Design the piece that joins a thin cylinder tube to the end block of an air slide and lets the air through. Measure from the floor of the block's seat, which is 23.9 mm across and 5 mm deep, with an 11 mm air chamber in its middle. The tube, 22.2 mm inside and 23.8 mm outside, ends 2.5 mm above that floor and is clamped toward it with about 1.1 kN, or 3.3 kN at 60 °C. The piston's 18.8 mm urethane bumper must come to rest 9.8 mm above the floor. Air is at 100 psi and may leak neither round the tube's end nor into the seat. At assembly, before the block goes on, a carriage with wipers that grip the 23.8 mm tube is pushed over this piece onto the tube. We need 2,000 a year.

It is turned from 6061-T6 bar in one chucking, because the flange's thickness sets the tube's clamping. The flange is 2.5 mm thick and 23.78 mm across. The spigot is 22.08 mm across and 7.3 mm long, which puts its face at 9.8 mm for the bumper.

A groove round the spigot takes a 1.5 mm O-ring, squeezed to 1.2 mm against the bore. A 17.8 mm recess in the flange's face, 1.5 mm deep, takes a 2 mm ring against the seat's floor. That recess is smaller than the bore, so the air presses the insert down with 0.69 x (387 - 249) = 95 N and doesn't lift it.

The flange's outer edge is a 30 degree cone, 1 mm deep radially, which spreads the wiper lips before they reach the tube. A 5 mm hole carries the air.

CAD program (CadQuery, mm):

```python
"""Tube insert. The flange lies below z = 0, in the block; the spigot above it, in the tube."""

import math
import cadquery as cq

INCH = 25.4
STROKE = 13 * INCH
CARRIAGE_L = 79.4
BUMPER_L = 9.6
WASHER_T = 1.5
SPAN = STROKE + CARRIAGE_L + 2 * (BUMPER_L + WASHER_T)
LEAD = 0.5  # lead-in chamfer
BREAK = 0.3  # broken edge
SEAL_TAPER = 30  # lead-in for a seal
BORE = 22.2  # 7/8 in
ROD_IN = 5
INSERT_FLANGE = 2.5
TUBE_SEAT_D, TUBE_SEAT_DEEP = 23.9, ROD_IN  # the seat in the end block, as deep as the two guide rods' seats beside it
O_GROOVE_W, O_GROOVE_DEEP = 2, 1.2
O_RECESS_D, O_RECESS_DEEP = 17.8, 1.5  # a face seal smaller than the bore, so that the air presses the insert onto its seat (95 N)
INSERT_PLAY = 0.12
INSERT_NOSE = 1  # cone on the flange, over which the carriage goes onto the tube
INSERT_X = SPAN / 2 + TUBE_SEAT_DEEP - INSERT_FLANGE  # the flange lies on the seat's floor
INSERT_GROOVE_Z = 4
INSERT_WAY = 5
MAGNETS, MAGNET_T, POLE_T = 3, 6, 3
PITCH = MAGNET_T + POLE_T
STACK = MAGNETS * PITCH + POLE_T
END_L = 22.5
NOSE_L = 5.5
OVERTRAVEL = 3
INSERT_SPIGOT = INSERT_X - (STROKE / 2 + OVERTRAVEL + STACK / 2 + END_L + NOSE_L)


def annulus(outer, inner, z=0):
    return cq.Workplane("XY", origin=(0, 0, z)).circle(outer / 2).circle(inner / 2)


def half_section(*points):
    """Half section of a round piece about Z, from (diameter, z) corners."""
    return cq.Workplane("XZ").polyline([(d / 2, z) for d, z in points]).close()


flange, spigot = TUBE_SEAT_D - INSERT_PLAY, BORE - INSERT_PLAY
cone = INSERT_NOSE / math.tan(math.radians(SEAL_TAPER))
result = (
    half_section((0, 0), (flange, 0), (flange, cone - INSERT_FLANGE), (flange - 2 * INSERT_NOSE, -INSERT_FLANGE), (0, -INSERT_FLANGE))
    .revolve(360, (0, 0), (0, 1))
    .union(cq.Workplane("XY").circle(spigot / 2).extrude(INSERT_SPIGOT))
    .faces(">Z").edges().chamfer(LEAD)
    .cut(annulus(BORE, BORE - 2 * O_GROOVE_DEEP, INSERT_GROOVE_Z).extrude(O_GROOVE_W / 2, both=True))
    .faces("<Z").workplane().hole(O_RECESS_D, O_RECESS_DEEP)
    .faces("<Z").edges(cq.selectors.RadiusNthSelector(0)).chamfer(BREAK)
    .faces(">Z").workplane().hole(INSERT_WAY)
)
```
